Needed: the front end of a level UV chamber in a water purifier. Water enters here, and a closed-ended quartz sleeve with the lamp inside it passes through.
- Datum: the front end of the chamber tube, which is 316L, 38 mm outside and 35 mm bore. The part is welded to it.
- Sleeve: 20 mm across, on the tube's axis, its open end 41 mm in front of the datum. It must seal at 6 bar and slide out for cleaning.
- A plastic nut keeps the sleeve in. Its M32 × 1.5 thread runs from 27 to 35 mm in front of the datum, and its flat inner face lies at 38 mm.
- The nut stands in a housing wall whose inner face is at 27 mm. Only the nut and what is inside it may pass the wall.
- Water comes from below through an elbow with 6 mm of R1/8 thread.
- The water is ultrapure and must pick up nothing. UV light reaches the inside.
- Quantity: 2,000 a year.

The sleeve has to be sealed and still come out, so the seal is an O-ring that grips it from the side. The ring's room is 24.8 mm across and 3.5 mm long, open at the front. Round a 20 mm sleeve that leaves 2.4 mm for a 3 mm cord, a squeeze of 20%. The nut only closes this room, so the squeeze does not depend on how hard the nut is tightened.

Behind the ring a bore of 20.4 mm guides the sleeve for 12.5 mm. Thread, ring room and guide are turned in one chucking, which keeps them on one axis.

The material is 316L, passivated after welding, for the water's sake and for the weld to the tube. A 2 mm spigot centres the part in the tube.

The body is 38 mm across and ends 24 mm from the tube, 3 mm short of the housing's wall. Its inside is 25 mm across, so the wall is 6.5 mm thick and takes the elbow's whole thread. A 3 mm relief behind the M32 thread lets the tool run out.

The part in build123d (millimetres):

```python
"""UV head, from the tube's front end. It lies level in the purifier: Z points to the front, Y up."""

import math
from build123d import *

Y = Vector(0, 1, 0)
G18 = (9.73, 0.907)
UV_D = 38
UV_WALL = 1.5
UV_HEAD = 38
UV_NECK = 14
UV_THREAD = (32, 1.5)
UV_PORT_Z = 12
UV_ROOM = 25
SLEEVE_D = 20
GLAND_D = 24.8
GLAND_H = 3.5


def slope(degrees):
    return math.tan(math.radians(degrees))


def spun(*outline):
    """An outline of (r, z), turned about z."""
    return Solid.revolve(Face(Wire.make_polygon([(r, 0, z) for r, z in outline])), 360, Axis.Z)


def peg(at, way, d, length, draft=0):
    """A round peg or hole, which narrows by its draft."""
    plane = Plane(at, z_dir=way)
    return Solid.make_cone(d / 2, d / 2 - length * slope(draft), length, plane) if draft else Solid.make_cylinder(d / 2, length, plane)


def turned(outside, inside):
    return spun(*outside, *inside[::-1])


UV_R, UV_SPIGOT, UV_SHOULDER, UV_CREST = UV_D / 2, UV_D / 2 - UV_WALL - 0.05, UV_HEAD - UV_NECK, UV_THREAD[0] / 2
HEAD_SPIGOT, HEAD_ROOM = [(UV_SPIGOT, -2), (UV_SPIGOT, 0), (UV_R, 0)], [(UV_ROOM / 2, -2), (UV_ROOM / 2, UV_SHOULDER - 2), (SLEEVE_D / 2 + 0.2, UV_SHOULDER - 2)]
HEAD_NECK = [(UV_R, 0), (UV_R, UV_SHOULDER), (UV_CREST - 1.1, UV_SHOULDER), (UV_CREST - 1.1, UV_SHOULDER + 3),
             (UV_CREST, UV_SHOULDER + 3), (UV_CREST, UV_HEAD - 1), (UV_CREST - 1, UV_HEAD)]
HEAD_GLAND = [HEAD_ROOM[-1], (SLEEVE_D / 2 + 0.2, UV_HEAD - GLAND_H), (GLAND_D / 2, UV_HEAD - GLAND_H), (GLAND_D / 2, UV_HEAD)]

with BuildPart() as head:
    add(turned(HEAD_SPIGOT + HEAD_NECK[1:], HEAD_ROOM + HEAD_GLAND[1:]))
    add(peg((0, -UV_R, UV_PORT_Z), Y, G18[0], 9), mode=Mode.SUBTRACT)

result = head.part
```
